A glove's air ribbon must be held at the cuff so that a 30 N tug never reaches the fingers. This is the lower half of the holder.

Datum: the plane where the halves meet, x toward the fingers, y across. The soft PVC ribbon, 30.2 x 6 mm, lies on this plane and enters at x = -14. From x = -12 on it is peeled into five 6 mm tubes, which fan out and pass on either side of the post. The upper half covers x = -14 to 15 and y = ±32.8, straight behind and bowed in front. It has 4.6 mm screw bosses at (-8.2, ±21.5) and a 2.4 mm post at (10.5, -2.8), all ending 0.2 mm above the plane. Its ribs press the ribbon at x = -8.2 and -4.6. ST2.2 x 8 screws come from below, with heads 4.2 mm across and 1.83 mm high.

The cuff below begins at x = -4 to -8 and stays attached for washing. Keep within 5 mm below the plane. 20,000 a year.

The base is a shallow ABS tray, injection moulded, 3 mm deep with 1.5 mm walls and floor. Its outline follows the upper half.

Two ribs at x = -10 and -6.4 alternate with the upper ones, so the ribbon is pressed into a wave. They and a raised strip on the rear wall bite 0.6 mm into it. With the upper half I estimate a hold of 40 N, to be tested. The ribs also stiffen the floor between the screws.

Ringed seats, 0.6 mm deep with 0.2 mm of play, centre the two bosses and the post. Below, the screw heads sink 2 mm into the screw seats, which leaves 1.2 mm under each head.

A pad of 7 x 34 mm, 0.8 mm proud, carries eight 1.5 mm stitch holes. Only this pad is sewn to the cuff, so the rear stays free and the cuff folds back from the screws.

The model, in FreeCAD:

```python
"""Clamp base. z = 0 is the tray's underside, from which the pad stands down; the halves meet at z = 3."""

import math
import FreeCAD as App
import Part
from FreeCAD import Vector

tube_d = 6
tube_pitch = 6.05
draft = 1
clamp_l, clamp_back, clamp_front, clamp_bow = 65, 14, 15, 7
rear_round, front_round = 12, 11
base_h = 3
clamp_wall = 1.5
clamp_draft = 3.5
clamp_step = 0.4
base_rim = 1.2
clamp_pad, pad_x, pad_l, pad_w = 0.8, 7, 7, 34
head_d = 4.2
head_seat = 2
screw_spots = [(-8.2, 21.5), (-8.2, -21.5)]
boss_d = 4.6
boss_step = 0.6
seat_play, seat_wall, screw_hole = 0.2, 0.95, 2.6
post_spot, post_d = (10.5, -2.8), 2.4
stitch_spots = [(pad_x + x, y) for x in (-1.7, 1.7) for y in (-13, -7, 7, 13)]
grip_bite = 0.6
grip_t = 1.1
grip_w = 40
base_grips = (-10, -6.4)


def tan(degrees):
    return math.tan(math.radians(degrees))


ribbon_w = 4 * tube_pitch + tube_d


def outline(z, arcs):
    """Closed wire through arcs (x, y, radius, from, to), counterclockwise, with lines across the gaps."""
    arcs = [Part.makeCircle(r, Vector(x, y, z), Vector(0, 0, 1), a, b) for x, y, r, a, b in arcs]
    edges = []
    for arc, following in zip(arcs, arcs[1:] + arcs[:1]):
        edges.append(arc)
        end, start = arc.Vertexes[-1].Point, following.Vertexes[0].Point
        if end.distanceToPoint(start) > 1e-5:
            edges.append(Part.LineSegment(end, start).toShape())
    return Part.Wire(edges)


def clamp_plan(z, inset=0.0):
    """Straight at the back, bowed at the front."""
    half, back, front = clamp_l / 2 + 0.3 - inset, -clamp_back + inset, clamp_front - inset
    rear_r, front_r = rear_round - inset, front_round - inset
    bow_r = (half**2 + clamp_bow**2) / (2 * clamp_bow)
    bow_x = front - bow_r
    # the front rounds touch both the bow and the straight sides
    front_y = half - front_r
    reach = math.sqrt((bow_r - front_r) ** 2 - front_y**2)
    front_x = bow_x + reach
    turn = math.degrees(math.atan2(front_y, reach))
    return outline(z, [
        (bow_x, 0, bow_r, -turn, turn),
        (front_x, front_y, front_r, turn, 90),
        (back + rear_r, half - rear_r, rear_r, 90, 180),
        (back + rear_r, rear_r - half, rear_r, 180, 270),
        (front_x, -front_y, front_r, 270, 360 - turn),
    ])


def clamp_block(z0, z1, inset=0.0):
    """The clamp's outline from z0 to z1, with its draft."""
    lean = abs(z1 - z0) * tan(clamp_draft)
    return Part.makeLoft([clamp_plan(z0, inset), clamp_plan(z1, inset + lean)], True, True)


def pad_plan(z, inset=0.0):
    x, y, r = pad_l / 2 - 3, pad_w / 2 - 3, 3 - inset
    return outline(z, [
        (pad_x + x, y, r, 0, 90),
        (pad_x - x, y, r, 90, 180),
        (pad_x - x, -y, r, 180, 270),
        (pad_x + x, -y, r, 270, 360),
    ])


def rib(x, length, width, z, height, taper):
    """Rectangular rib centred on (x, 0), narrowing upwards."""
    wires = []
    for level, inset in ((z, 0), (z + height, height * tan(taper))):
        dx, dy = length / 2 - inset, width / 2 - inset
        wires.append(Part.makePolygon([
            Vector(x - dx, -dy, level),
            Vector(x + dx, -dy, level),
            Vector(x + dx, dy, level),
            Vector(x - dx, dy, level),
            Vector(x - dx, -dy, level),
        ]))
    return Part.makeLoft(wires, True, True)


def cone(spot, r, z, height, taper):
    """Round boss or seat with radius r at z, narrowing upwards."""
    return Part.makeCone(r, r - height * tan(taper), height, Vector(spot[0], spot[1], z))


seat_z = base_h + 0.2

base = clamp_block(base_h, clamp_step)
base = base.makeFillet(0.8, [e for e in base.Edges if abs(e.CenterOfMass.z - clamp_step) < 0.01])
base = base.fuse(clamp_block(clamp_step, 0, base_rim))
base = base.cut(clamp_block(base_h, clamp_wall, clamp_wall))

# the pad that is stitched to the cuff
added = [Part.makeLoft([pad_plan(0), pad_plan(-clamp_pad, clamp_pad * tan(10))], True, True)]
# these ribs also carry the ribbon's squeeze to the screws
for x in base_grips:
    added.append(rib(x, grip_t, grip_w, clamp_wall, base_h + grip_bite - clamp_wall, draft))
# grips the ribbon
added.append(rib(clamp_wall / 2 - clamp_back, clamp_wall - 0.3, ribbon_w - 2, base_h, grip_bite, 10))
# seats for the cover's bosses and post
seats = [(spot, boss_d / 2 + seat_play) for spot in screw_spots] + [(post_spot, post_d / 2 + seat_play)]
for spot, r in seats:
    added.append(cone(spot, r + seat_wall, clamp_wall, seat_z + boss_step - clamp_wall, draft))
base = base.multiFuse(added).removeSplitter()

for spot, r in seats:
    base = base.cut(cone(spot, r, seat_z, boss_step, -10))
for spot in screw_spots:
    base = base.cut(cone(spot, head_d / 2 + 0.2, 0, head_seat, draft))
holes = [(spot, screw_hole / 2) for spot in screw_spots] + [(spot, 0.75) for spot in stitch_spots]
for (x, y), r in holes:
    base = base.cut(Part.makeCylinder(r, 4 * base_h, Vector(x, y, -2 * base_h)))

result = base.removeSplitter()
Part.show(result)
```
